Behind its two wheels a toy robot rests on a loose 8 mm plastic ball, carried in a hollow tail of two halves. Design the left half; the seam is the robot's mid-plane.

Take the wheel axle as zero, x rearward and y up the leaning body. The ball's centre is at (46, -11.2). The floor passes 4 mm from it, along y = 0.249x - 26.8. The ball must roll in every direction and never drop out, even with 32 N on it when a child leans on the robot.

The backpack's underside is at y 22. From it hangs a T-shaped lug, x 28 to 38: a stem 5 mm wide, then a bar 10 mm wide between y 18.6 and 20.2. The tail hangs on that.

The right half has two round sockets in the seam, 4.5 mm wide and 1 mm deep, at (42.4, 2) and (38, 13.6), with screw holes behind them. Yearly quantity: 100,000.

Splitting the tail at the mid-plane lets both the ball and the lug be trapped as the halves close, so neither needs a fastener.

The half is an ABS injection moulding, a shell of 1.5 mm that bulges 11 mm from the seam. A ring inside holds half of a spherical socket, 8.3 mm across. That leaves the ball 0.15 mm all round, and the ring wraps past its middle. A short pin from the outer wall backs the ball sideways. The shell's underside stays about 1.5 mm off the floor.

At the top, a notch takes half of the lug's stem, and the bar lies inside under the top wall. A pull on the tail is therefore carried by the wall and not by screws.

Two 4.4 mm posts end in 1 mm spigots that enter the right half's sockets and line up the seam. They take tapping screws from the right, so this side stays clean except for a shallow groove.

CAD program (CadQuery, mm):

```python
"""Left tail."""

import math
import cadquery as cq

WALL = 1.5
RIB = 1.2
DRAFT = 0.7
SPIGOT = 1
SCREW_PILOT = 1.75
BOSS_D = 4.4
LEAN = 14                       # the body leans back about the wheel axle
WHEEL_D = 52
PACK_BOTTOM = 22
PACK_SEAM = 28
TAIL = ([(38.6, -15.6, 3), (53, -12, 2.5), (51, 6, 20), (47.4, 18.6, 1.5), (44, PACK_BOTTOM - 0.1, 1.5), (20.4, PACK_BOTTOM - 0.1, 1), (20.4, 17, 2), (30.4, 6, 12)],
        [(40.2, -13.2, 1.5), (50.4, -10.6, 1.5), (48.4, 6, 18), (45.2, 17.8, 0.8), (42.4, 20.6, 0.8), (23, 20.6, 0.6), (23, 17.8, 1), (32.8, 6.4, 14)])
TAIL_W, TAIL_FULLNESS, TAIL_GROOVE_Y, TAIL_SCREWS = 11, 3.2, -3, [(42.4, 2), (38, 13.6)]
TAIL_LUG_Z, TAIL_LUG = (PACK_SEAM, 38), [(-5, 18.6), (5, 18.6), (5, 20.2), (2.5, 20.2), (2.5, 22.6), (-2.5, 22.6), (-2.5, 20.2), (-5, 20.2)]
ROLLER_D, ROLLER_PLAY, ROLLER_X = 8, 0.15, 46   # a ball, which rolls every way
ROLLER = (ROLLER_X, (ROLLER_D / 2 - WHEEL_D / 2 + ROLLER_X * math.sin(math.radians(LEAN))) / math.cos(math.radians(LEAN)))


def rect(x0, x1, y0, y1, r=0):
    return [(x0, y0, r), (x1, y0, r), (x1, y1, r), (x0, y1, r)]


def inset(corners, by):
    """The outline moved inward."""
    points = [cq.Vector(*c[:2], 0) for c in corners]
    way = math.copysign(1, sum(a.cross(b).z for a, b in zip(points, points[1:] + points[:1])))
    moved = []
    for k, corner in enumerate(corners):
        a, b = (points[k] - points[k - 1]).normalized(), (points[(k + 1) % len(points)] - points[k]).normalized()
        p = points[k] + cq.Vector(-a.y - b.y, a.x + b.x, 0) * (way * by / (1 + a.dot(b)))
        r = corner[2] if len(corner) > 2 else 0
        moved.append((p.x, p.y, r and max(r - math.copysign(1, way * a.cross(b).z) * by, 0.2)))
    return moved


def sketch(corners, z=0):
    """The outline as a wire, with its corners rounded."""
    points, ends = [cq.Vector(*c[:2], z) for c in corners], []
    for k, (corner, p) in enumerate(zip(corners, points)):
        a, b = points[k - 1] - p, points[(k + 1) % len(points)] - p
        if len(corner) < 3 or not corner[2]:
            ends.append([p])
            continue
        half = a.getAngle(b) / 2
        run = min(corner[2] / math.tan(half), 0.48 * a.Length, 0.48 * b.Length)
        a, b = a.normalized(), b.normalized()
        ends.append([p + a * run, p + (a + b).normalized() * (run * (1 - math.sin(half)) / math.cos(half)), p + b * run])
    edges = []
    for here, after in zip(ends, ends[1:] + ends[:1]):
        if len(here) > 1:
            edges.append(cq.Edge.makeThreePointArc(*here))
        edges.append(cq.Edge.makeLine(here[-1], after[0]))
    return cq.Wire.assembleEdges(edges)


def slope(z0, z1, draft=DRAFT):
    return abs(z1 - z0) * math.tan(math.radians(draft))


def blend(lower, z0, upper, z1):
    return cq.Workplane(obj=cq.Solid.makeLoft([sketch(lower, z0), sketch(upper, z1)], True))


def pad(corners, z0, z1, draft=DRAFT):
    """An extrusion that narrows from z0 to z1."""
    return blend(corners, z0, inset(corners, slope(z0, z1, draft)), z1)


def rib(corners, root, tip, draft=DRAFT):
    """An extrusion that has its outline at the tip and widens to the root."""
    return blend(inset(corners, -slope(root, tip, draft)), root, corners, tip)


def rod(point, d, root, tip, draft=DRAFT):
    """A round bar that is d across at its tip."""
    way = cq.Vector(0, 0, math.copysign(1, tip - root))
    return cq.Workplane(obj=cq.Solid.makeCone(d / 2 + slope(root, tip, draft), d / 2, abs(tip - root), cq.Vector(*point, root), way))


def cushion(seam, crown, height, fullness=2.4, wall=0):
    """A bulge that rises from one outline at z = 0 and rolls over into another; with wall, the room inside it."""
    wires = []
    seam, crown = inset(seam, wall), inset(crown, wall)
    for angle in (0, 10, 24, 38, 52, 66, 80):
        rise = (math.sin(math.radians(angle)) / math.sin(math.radians(80))) ** (2 / fullness) if angle > 24 else angle / 24 * 0.413 ** (2 / fullness)
        roll = 1 - (1 - (rise * math.sin(math.radians(80)) ** (2 / fullness)) ** fullness) ** (1 / fullness)
        roll = 0.15 * rise + 0.85 * roll / (1 - math.cos(math.radians(80)) ** (2 / fullness))
        corners = [tuple(u + (v - u) * roll for u, v in zip(a, b)) for a, b in zip(seam, crown)]
        wires.append(sketch(corners, rise * (height - wall)))
    return cq.Workplane(obj=cq.Solid.makeLoft(wires))


def tail_notches(body):
    """The ball's socket, and the slot for the stem of the backpack's lug."""
    socket = cq.Workplane(origin=(*ROLLER, 0)).sphere(ROLLER_D / 2 + ROLLER_PLAY)
    slot = cq.Workplane(origin=(TAIL_LUG_Z[0] - 0.05, PACK_BOTTOM - 2.2, 0)).box(
        TAIL_LUG_Z[1] - TAIL_LUG_Z[0] + 0.1, 3.2, TAIL_LUG[3][0] + 0.05, centered=False)
    return body.cut(socket).cut(slot)


def tail_half():
    body = cushion(*TAIL, TAIL_W, TAIL_FULLNESS).cut(cushion(*TAIL, TAIL_W, TAIL_FULLNESS, WALL))
    band = pad(rect(20, 60, TAIL_GROOVE_Y - 0.55, TAIL_GROOVE_Y + 0.55), TAIL_W + 1, 0, 0.5)
    body = body.cut(band.cut(cushion(*TAIL, TAIL_W, TAIL_FULLNESS, 0.4)))
    # The ball runs in a ring, between the two halves' pins
    (x, y), reach = ROLLER, ROLLER_D / 2 + RIB
    ring = rib([(x - reach, y - 2 * reach), (x + 2 * reach, y - 2 * reach), (x + 2 * reach, y + reach), (x - reach, y + reach, reach)], TAIL_W, 0)
    ring = ring.cut(rod(ROLLER, ROLLER_D - 0.3, 0, TAIL_W))
    pin = rod(ROLLER, 2.4, TAIL_W, ROLLER_D / 2 - 0.3)
    for solid in (ring, pin):
        body = body.union(solid.intersect(cushion(*TAIL, TAIL_W, TAIL_FULLNESS, WALL / 2)))
    return tail_notches(body)


tail = tail_half()
for point in TAIL_SCREWS:
    tail = tail.union(rod(point, BOSS_D, TAIL_W - 1, 0))

# Round ends with a lead-in, which enter a hole in the next piece
spigots = cq.Workplane().pushPoints(TAIL_SCREWS).circle(BOSS_D / 2).extrude(-SPIGOT).edges("<Z").chamfer(0.3)
tail = tail.union(spigots)

# Tapered holes for tapping screws, with a lead-in
mouth, floor = -SPIGOT, TAIL_W - 2
for point in TAIL_SCREWS:
    tail = tail.cut(rod(point, SCREW_PILOT - 2 * slope(mouth, floor, 0.6), mouth, floor, 0.6))
    tail = tail.cut(rod(point, SCREW_PILOT - 0.2, mouth - 0.1, mouth + 0.4, 45))

result = tail
```
